We need a block that closes the right front corner of a 30 kg soccer robot, between side bumper and ball mouth. Coordinates: x forward, y left, z up from the carpet.

- Above: an aluminium plate, underside at z = 75, front edge at x = 202, its corner cut by 12 x 12 mm. M5 screws pass up into it at (193, -160) and (190, -192). Each needs 15 mm of block under the plate.
- Behind: the bumper ends at x = 180; its rubber face lies at y = -215 and its lower edge at z = 15. Continue both.
- Inboard: the ball cheek's outer face is at y = -100.
- Below: a 14 mm glide at (191, -176), held by an M4 thread.

Another robot may shove the side with 400 N, as low as z = 15. Indoor use, six a year.

Six a year and a solid, odd shape point to a PETG print. The block fills x = 180 to 202 and lies flush with the rubber at y = -215. Its front outer edge repeats the plate's 12 mm cut.

It prints standing on its top face. That face starts at y = -143, and the inner side slopes out to y = -115 lower down. The slope leans 37° from upright, so it needs no support. The 10 mm screw bores widen in the printing direction, for the same reason. They stop 15 mm below the plate, which gives the heads their seat.

A 400 N shove at the lower edge makes 400 x 60 = 24 N m. The outer screw then pulls with about 440 N, or 13 MPa under its 8.5 mm head, which PETG bears. A 5 mm hole, 9 mm deep, takes a melted-in M4 insert for the glide.

CAD program (FreeCAD, mm):

```python
"""Right corner block."""

import FreeCAD as App
import Part
from FreeCAD import Vector

CLEAR = {2: 2.4, 3: 3.4, 4: 4.5, 5: 5.5, 6: 6.6, 8: 9}
INSERT_D, INSERT_L = 5, 6  # heat-set insert M4
PLATE_Z = 75
PLATE_HALF = 210
PLATE_FRONT = 202
PLATE_CORNER = 12
CLEARANCE = 15
RUBBER_T = 5
SIDE_BUMPER_L = 366
BUMPER_OUT = PLATE_HALF + RUBBER_T
BLOCK_TOP_Y, BLOCK_END_Y, BLOCK_END_Z, BLOCK_SEAT = 143, 115, 38, 15  # front corner block
BLOCK_SCREW = (190, 192)
SKID_AT = (191, 176)
POST_XS = (162, -168)
MID_X = sum(POST_XS) / 2
GUIDE_AT = (193, 160)


def drilled(shape, diameter, depth, places):
    for place in places:
        shape = shape.cut(Part.makeCylinder(diameter / 2, depth, Vector(*place)))
    return shape


def edges_at(shape, x, y):
    return [e for e in shape.Edges if abs(e.CenterOfMass.x - x) < 0.01 and abs(e.CenterOfMass.y - y) < 0.01]


def make_left_corner_block():
    back = MID_X + SIDE_BUMPER_L / 2
    points = [(BUMPER_OUT, CLEARANCE), (BUMPER_OUT, PLATE_Z), (BLOCK_TOP_Y, PLATE_Z), (BLOCK_END_Y, BLOCK_END_Z), (BLOCK_END_Y, CLEARANCE)]
    face = Part.Face(Part.makePolygon([Vector(back, y, z) for y, z in [*points, points[0]]]))
    block = face.extrude(Vector(PLATE_FRONT - back, 0, 0))
    block = block.makeFillet(6, edges_at(block, (back + PLATE_FRONT) / 2, BLOCK_END_Y))
    block = block.makeChamfer(PLATE_CORNER, edges_at(block, PLATE_FRONT, BUMPER_OUT))
    seats = [(*p, CLEARANCE) for p in (GUIDE_AT, BLOCK_SCREW)]
    block = drilled(block, CLEAR[5], PLATE_Z - CLEARANCE, seats)
    block = drilled(block, 10, PLATE_Z - CLEARANCE - BLOCK_SEAT, seats)
    block = drilled(block, INSERT_D, INSERT_L + 3, [(*SKID_AT, CLEARANCE)])
    return block


result = make_left_corner_block().mirror(Vector(0, 0, 0), Vector(0, 1, 0))
Part.show(result)
```
